A spraying drone's lift-out tank drains through a valve in its floor, and this part carries that valve.

Datum: the underside of the tank floor, axis vertical.
- Tank: HDPE, 3 mm wall, with a 30 mm round hole. The joint is never opened.
- Valve: male G1/2 thread, 12 mm long, with a face seal under a 28 mm flange. It must be replaceable.
- A docking funnel on the aircraft lies below, so the valve's flange must seat no more than 16 mm under the floor.
- Each time the tank is lowered in, the valve is pushed into its socket and takes some side load.
- The liquid stands about 0.6 m high, or 6 kPa; pesticides with solvents.
- Quantity: 200 a year.

The tank's 3 mm wall cannot hold a G1/2 thread, so the thread needs a thick ring that becomes part of the tank. I turn it from HDPE bar, because the same plastic welds to the floor and stands the same chemicals.

The ring is 42 mm in diameter and reaches 14 mm below the floor, inside the 16 mm allowed. A 29.8 mm spigot fills the hole and ends flush with the floor's inner face, so it forms no rim to hold back liquid. Its edge has a 0.5 mm chamfer to help it in.

The G1/2 thread runs right through, 17 mm in all, so the valve's 12 mm engages fully and cannot bottom before its seal is pressed. Round the thread there is 10.5 mm of plastic, generous because HDPE is soft and the valve is pushed sideways at each docking. The lower face is flat from the thread out to 40 mm, wider than the 28 mm flange that seals on it.

The model, in build123d:

```python
"""Outlet boss."""

from build123d import *

TANK_WALL = 3
OUTLET_HOLE = 30
OUTLET_D = 42
OUTLET_H = 14
OUTLET_THREAD = 20.96


def region(points):
    """A flat outline that faces +z, whichever way round its points run."""
    turning = sum(a[0] * b[1] - a[1] * b[0] for a, b in zip(points, [*points[1:], points[0]]))
    with BuildSketch() as outline:
        Polygon(*(points if turning > 0 else points[::-1]), align=None)
    return outline.sketch


def turned(profile, axis=Axis.Z):
    """A body of revolution from (radius, length) corners."""
    with BuildPart() as body:
        with BuildSketch(Plane.XZ if axis == Axis.Z else Plane.XY):
            add(region(profile if axis == Axis.Z else [(x, r) for r, x in profile]))
        revolve(axis=axis)
    return body.part


r, spigot, bore = OUTLET_D / 2, OUTLET_HOLE / 2 - 0.1, OUTLET_THREAD / 2

result = turned([(bore, -OUTLET_H), (r - 1, -OUTLET_H), (r, 1 - OUTLET_H), (r, 0), (spigot, 0), (spigot, TANK_WALL - 0.5), (spigot - 0.5, TANK_WALL), (bore, TANK_WALL)])  # G1/2
```
